- A plug-in high-voltage rectifier stack stands in a bayonet socket. This part keeps it upright and locks it without tools.
- Datum: the top of four ceramic pads, between 31 and 58 mm diameter. Socket terminals stand outside 58 mm. Angles run anticlockwise from above.
- The ceramic has two 3.6 mm through holes at 19 mm radius, at 45° and 225°, with M3 nut pockets below.
- Stack base: 47 mm across, 28 mm tall, underside 4.2 mm above the datum when locked. Four 4.75 mm contact pins on a 24.7 mm circle reach below the datum.
- Its single 2 mm side pin reaches 25.4 mm radius. It enters at 225° and locks at 195°, 22.5 mm up. Pushing down 1 mm must free it.
- Contact springs lift the stack with 19 N locked and 28 N pushed. The user may push with 50 N.
- Cabinet air reaches 40 °C.
- 1,800 a year.

The stack has only one side pin, so the wall must keep it upright. A 47.5 mm bore leaves 0.25 mm all round the 47 mm base; over about 25 mm of straight contact, that allows a lean of about 1°.

The shell is a cup drawn from 1 mm C260 brass, a ductile grade, then nickel-plated. The floor and slot are pierced after drawing, which would distort them.

- **J-slot:** the springs lift the side pin into a notch 0.75 mm deep, so the stack cannot turn back unpressed. A 1 mm push clears the notch by 0.25 mm. The slot's lower edge then stops the pin, and takes 50 − 28 = 22 N of the hardest push.
- **Floor opening, 31 mm:** the contact pins span 24.7 + 4.75 = 29.45 mm, so they turn with about 0.8 mm to spare all round.
- **Screw holes, two of 3.4 mm:** they line up with the ceramic's. The 1 mm floor leaves 2.2 mm under the pressed base for low screw heads.
- **Height, 33 mm:** the wall surrounds the whole 28 mm base.

The part in build123d (millimetres):

```python
"""Socket shell, standing on the pads at z = 0. Its x axis runs through the slot's middle, at 210° in the brief: add 210° to the angles here."""

from math import cos, radians, sin
from build123d import *

BODY_H = 22
WELL_D = 31
BOSS_H = 7
SHELL_D, SHELL_H, SHELL_T, SHELL_BEND = 49.5, 33, 1, 2  # a close bore keeps the stack from tipping about its side pin
SHELL_Z = BODY_H + BOSS_H
FOOT_R = 19
FOOT_HOLE = 3.4
FOOT_ANGLE = 45
SLOT_W, TWIST = 3, 30
NOTCH_W, NOTCH_H, PUSH = 2.4, 0.75, 1  # a stack turns only when it is pushed down by more than the notch
LEAF_T = 0.35
LEAF_RISE = 4 - LEAF_T
PIN_L = 8
KEY_D = 2
KEY_Z = 17.5
KEY_ANGLE = 30
STACK_Z = BODY_H + LEAF_T + LEAF_RISE + PIN_L
UP = (Align.CENTER, Align.CENTER, Align.MIN)


def rounded_face(outline):
    with BuildSketch() as face:
        Polygon([corner[:2] for corner in outline], align=None)
        for u, v, radius in outline:
            fillet(face.vertices().sort_by_distance((u, v))[0], radius)
    return face.sketch


def around(radius, count, angle=0):
    return [Rot(Z=angle + k * 360 / count) * Pos(radius, 0) for k in range(count)]


def cup(d, floor, top, bend):
    """The inside or the outside of a drawn cup."""
    with BuildPart() as part:
        with Locations((0, 0, floor)):
            Cylinder(d / 2, top - floor, align=UP)
        fillet(part.edges().sort_by(Axis.Z)[0], bend)
    return part.part


def slot_outline():
    """The bayonet's J-slot, seen square to its middle: the leaves lift the side pin into the notch at the closed end."""
    half = radians(TWIST / 2)
    end = SHELL_D / 2 * sin(half) + KEY_D / 2 * cos(half)
    seat = STACK_Z + KEY_Z + KEY_D / 2 - SHELL_Z
    roof, floor, top = seat - NOTCH_H, seat - KEY_D - PUSH, SHELL_H + 2
    return [(-end, seat, 0.8), (-end, floor, 0.8), (end, floor, 0.8), (end, top, 0.8), (end - SLOT_W, top, 0.8),
            (end - SLOT_W, roof, 1.5), (NOTCH_W - end, roof, 0.3), (NOTCH_W - end, seat, 0.4)]


slot = Plane.YZ * rounded_face(slot_outline())
with BuildPart() as shell:
    add(cup(SHELL_D, 0, SHELL_H, SHELL_BEND + SHELL_T))
    add(cup(SHELL_D - 2 * SHELL_T, SHELL_T, SHELL_H, SHELL_BEND), mode=Mode.SUBTRACT)
    Hole(WELL_D / 2)
    with Locations(around(FOOT_R, 2, FOOT_ANGLE - KEY_ANGLE)):
        Hole(FOOT_HOLE / 2)
    extrude(slot, amount=SHELL_D, mode=Mode.SUBTRACT)

result = shell.part
```
